This disc is flywheel and crank of a solenoid drive, 300 a year, and swings 60 degrees each way from dead centre on two needle bearings, 26 outside and 20 long, held between 1 mm shims that start 2.9 and end 45.1 behind its front face. At dead centre, seen from its axis, a track roller's M10x1 stud, 23 long and plain for its first 11, stands on the front at (-50, 0), a link's M8 screw on the back at (0, 32), a 10 mm locking rod passes at (-45, 40), and a hand lever's 14 mm tip, 30 long, enters from +x. It ends its swing against a fixed rubber buffer of 44 diameter at (0, -68), and a nut of 26 diameter on a parallel shaft 100 away limits its size.

Momentum has to carry the drive over dead centre, so I want mass far out. The nut allows a radius of 87; I take 80, which leaves 7, and 28 of thickness in mild steel. The lathe gives nearly the whole form.

The roller hangs out in front of the bearings and tilts the disc, so both needle bearings sit end to end in a hub 44 long, starting in a recess 4 deep that also takes the shim.

A curved gap is milled in the rim round the buffer. Its two ends are the stops: hollows of 22.5 radius that spread the blow over the rubber, with their outer horns rounded to 5 so they don't cut it.

The thickness also suits the holes. It holds the roller's stud of 23, and leaves 6.75 of steel on each side of the 14.5 socket for the hand lever.

The part in build123d (millimetres):

```python
"""Weight. Its front lies on z = 0 and faces -z, so x runs to the left as one looks at it. At dead centre the crank points along +y, the track roller along -x and the handle's socket along +x."""

from math import degrees, radians, sin
from build123d import *

SWING = 30  # of the shaft, each way from the middle
WEIGHT_X = 100
WEIGHT_D = 160
WEIGHT_T = 28
WEIGHT_RECESS = 4
RECESS_D = 36
WEIGHT_HUB_D, WEIGHT_L = 36, 44  # over its hub: the overhung roller needs long bearings
NEEDLE_D = 26
THROW = 90 - SWING  # of the weight each way; there the roller's arm stands square to the fork by which it turns the shaft, and locks it
DRIVE_R = WEIGHT_X * sin(radians(SWING))
TRACK_STUD = 10
STOP_R = 68
STOP_PLAY = 0.5
BUFFER_D = 44
HORN_R = 5
HOLD_AT, HOLD_D = (-45, 40), 10.2  # from the axle: a rod of 10 through drive frame and weight holds the drive at dead centre while it is fitted
STOP_ARC = THROW - degrees(STOP_PLAY / STOP_R)
CRANK_R = 32
CRANK_THREAD = 8
LEVER_TIP_L = 30
LEVER_SOCKET = 14.5


def outline(*points):
    """A polygon; a third number at a corner is its radius."""
    with BuildSketch() as shape:
        Polygon(*[p[:2] for p in points], align=None)
        for x, y, *radius in points:
            if radius:
                fillet(shape.vertices().sort_by_distance((x, y))[0], radius[0])
    return shape.sketch


def turned(*profile):
    """A round piece from its half section, as (radius, z)."""
    with BuildPart() as piece:
        with BuildSketch(Plane.XZ):
            add(outline(*profile))
        revolve(axis=Axis.Z)
    return piece.part


def weight_blank():
    r, bore, recess, hub = WEIGHT_D / 2, NEEDLE_D / 2, RECESS_D / 2, WEIGHT_HUB_D / 2
    return turned((recess + 0.5, 0), (r - 1, 0), (r, 1), (r, WEIGHT_T - 1), (r - 1, WEIGHT_T),
                  (hub, WEIGHT_T, 1), (hub, WEIGHT_L - 1), (hub - 1, WEIGHT_L), (bore + 0.5, WEIGHT_L), (bore, WEIGHT_L - 0.5),
                  (bore, WEIGHT_RECESS + 0.5), (bore + 0.5, WEIGHT_RECESS), (recess, WEIGHT_RECESS), (recess, 0.5))


def weight_outline():
    """The ends of the gap in the rim are the stop faces; their horns are rounded, to spare the buffer."""
    with BuildSketch() as shape:
        Circle(WEIGHT_D / 2 + STOP_PLAY)
        SlotArc(Edge.make_circle(STOP_R, start_angle=270 - STOP_ARC, end_angle=270 + STOP_ARC), BUFFER_D + 2 * STOP_PLAY, mode=Mode.SUBTRACT)
        fillet(vertices().filter_by(lambda v: v.Y < -1 and Vector(v).length > WEIGHT_D / 2), HORN_R)
    return shape.sketch


with BuildPart() as weight:
    add(weight_blank())
    with BuildSketch():
        add(weight_outline())
    extrude(amount=WEIGHT_L, mode=Mode.INTERSECT)
    with Locations((-DRIVE_R, 0)):
        Hole(TRACK_STUD / 2)  # reamed for the stud's plain part, and tapped behind it
    with Locations((0, CRANK_R)):
        Hole(CRANK_THREAD / 2)
    with Locations(HOLD_AT):
        Hole(HOLD_D / 2)
    with Locations(Pos(WEIGHT_D / 2, 0, WEIGHT_T / 2) * Rot(0, 90, 0)):
        Hole(LEVER_SOCKET / 2, LEVER_TIP_L)

result = weight.part
```
